- Job: in the wrist of an artificial hand, hold a wire bundle so that the wrist's turning never pulls on the crimps of its plug.
- Datum: the wrist axis, at the top face of a fixed round circuit board 1.6 mm thick.
- The board has two 2.2 mm holes on the y axis, 8 mm to each side of the centre, reachable from below.
- The plug and the bend of its wires need 10 mm across y and 16 mm of height at the centre.
- Eight thin silicone wires rise on the axis as a bundle of about 3.6 mm. They are already crimped when they are fitted.
- From 2.2 mm to 27 mm above the board, a bore of 23.5 mm turns round the part, 175° each way.
- Indoors and dry; 200 a year.

The bundle must be gripped on the axis, above the plug and inside a turning bore. That suggests a small bridge on two legs.

The legs are 4.6 mm thick on the board's holes, so the part is 20.6 mm across and clears the 23.5 mm bore by 1.45 mm a side. They are 18 mm high and leave 11.4 mm between them for the plug.

A 2.5 mm plate joins them, with a 3.6 mm eye in its middle and 1.8 mm of wall round it. Crimped wires can't be threaded through with their plug on, so a 0.9 mm slit opens the eye to one side, and they are pressed in one by one.

Each leg has a 1.6 mm pilot, 7.5 mm deep, for a 2 x 8 tapping screw from below, which reaches 6.4 mm into it.

Sintered PA12 takes such screws directly, and needs no mould for 200 pieces.

The part in OpenSCAD (millimetres):

```openscad
// Harness bridge. Stands on the wrist board over its plug; its eye keeps the wrist's twist off the crimps.

$fn = 96;

eps = 0.01;

CLIP_T = 2.5;
HARNESS_D = 3.6;
HARNESS_SLIT = 0.9;
BRIDGE_LEG_Y = 8;
BRIDGE_LEG_D = 4.6;
BRIDGE_H = 18;

OPEN = 5;  // how far the slit runs from the axis, out past the plate's edge
BRIDGE_SCREWS = [for (way = [1, -1]) [0, way * BRIDGE_LEG_Y]];

module plate() {
    difference() {
        hull() {
            for (spot = BRIDGE_SCREWS)
                translate(spot) circle(d = BRIDGE_LEG_D);
            circle(r = HARNESS_D);
        }
        circle(d = HARNESS_D);
        translate([0, -HARNESS_SLIT / 2]) square([OPEN, HARNESS_SLIT]);
    }
}

module leg() {
    difference() {
        cylinder(d = BRIDGE_LEG_D, h = BRIDGE_H);
        translate([0, 0, -eps])
            cylinder(d = 1.6, h = 7.5 + eps);  // pilot of a 2 x 8 tapping screw
    }
}

union() {
    translate([0, 0, BRIDGE_H])
        linear_extrude(CLIP_T) plate();
    for (spot = BRIDGE_SCREWS)
        translate(spot) leg();
}
```
